This shaft turns the disc of a DN125 butterfly valve in water and thermal oil at 16 bar, which loads each of its two main bearings with 9.7 kN and pushes it upwards with 610 N; a jammed disc can put 251 N m into it. Measured from the pipe's axis, 22 mm bushes support it from 75 to 100 mm on both sides, the lower one in a blind bore that ends at 100 mm, and a third bush from 148 to 168 mm is where the line must be sealed, with a fixed retaining ring of 22 mm bore above it at 170.5 mm. The disc's hub reaches 60.5 mm each way and has an 8 mm cross hole 30 mm above the axis, the valve's top is at 178 mm, and a 17 mm square socket, two of its flats square to the cross hole, is free from 180 to 199 mm; make 2,000 a year.

Strength sets the material. Where the stem leaves the hub, 27 mm from the bush's middle, it sees 9,660 × 27 / 1,040 = 250 MPa. A jammed disc twists the square with 251,000 / (0.208 × 16.9³) = 250 MPa. 17-4PH carries both and resists the water.

It is turned from bright bar and ground to one diameter, 21.95 mm, because it goes in from above through all the bushes and the disc. Both ends have 1 mm chamfers to find their way. It ends 98 mm below the axis, clear of the blind bore's floor, and bears on 22 mm of the lower bush: 9,660 / (22 × 22) = 20 MPa.

Two O-ring grooves with an 18 mm root lie inside the third bush. Just under the retaining ring, a groove with a 21 mm root, 0.475 mm deep, takes a snap ring, which stops the 610 N from blowing the stem out. The 16.9 mm square starts 1 mm below the valve's top, so the socket meets full flats.

CAD program (OpenSCAD, mm):

```openscad
// Stem.

$fn = 96;

RUN = 0.05;         // play of running fits, taken off the shaft
SQUARE_PLAY = 0.1;  // play of drive squares, taken off the shaft
SQUARE = 17;
NECK_H = 178;
STEM_D = 22;
STEM_FOOT = -98;
STEM_TOP = NECK_H + 17;
STEM_SEALS = [153, 162];
SEAL_CORD = 2.5;
SEAL_GROOVE_W = 3.2;
CLIP_ROOM_Z = 170.5;
HUB_D = 30;
PIN_D = 8;
PIN_Z = 30;
eps = 0.01;

// Root diameter of the groove in a shaft for an O-ring.
function seal_root(bore, cord, squeeze = 0.2) = bore - 2 * cord * (1 - squeeze);

// The outline of a shaft with both ends chamfered.
function bar(d, start, end, edge = 1) = [
    [0, start], [d / 2 - edge, start], [d / 2, start + edge],
    [d / 2, end - edge], [d / 2 - edge, end], [0, end]
];

module groove(root, at, width) {
    translate([0, 0, at])
        difference() {
            cylinder(d = root + 10, h = width, center = true);
            cylinder(d = root, h = width + 2 * eps, center = true);
        }
}

// Waste around a square milled on the end of a shaft along z.
module flats(across, start, end) {
    translate([0, 0, start])
        linear_extrude(end - start + eps)
            difference() {
                circle(r = across);
                square(across, center = true);
            }
}

// Each groove: place along z, root diameter, width.
STEM_GROOVES = [
    for (z = STEM_SEALS) [z, seal_root(STEM_D, SEAL_CORD), SEAL_GROOVE_W],
    [CLIP_ROOM_Z - 0.65, STEM_D - 1, 1.3]
];

module stem() {
    difference() {
        rotate_extrude()
            polygon(bar(STEM_D - RUN, STEM_FOOT, STEM_TOP));
        for (g = STEM_GROOVES)
            groove(g[1], g[0], g[2]);
        flats(SQUARE - SQUARE_PLAY, NECK_H - 1, STEM_TOP);
        translate([0, 0, PIN_Z])
            rotate([90, 0, 0])
                cylinder(d = PIN_D - 0.02, h = 2 * HUB_D, center = true);
    }
}

stem();
```
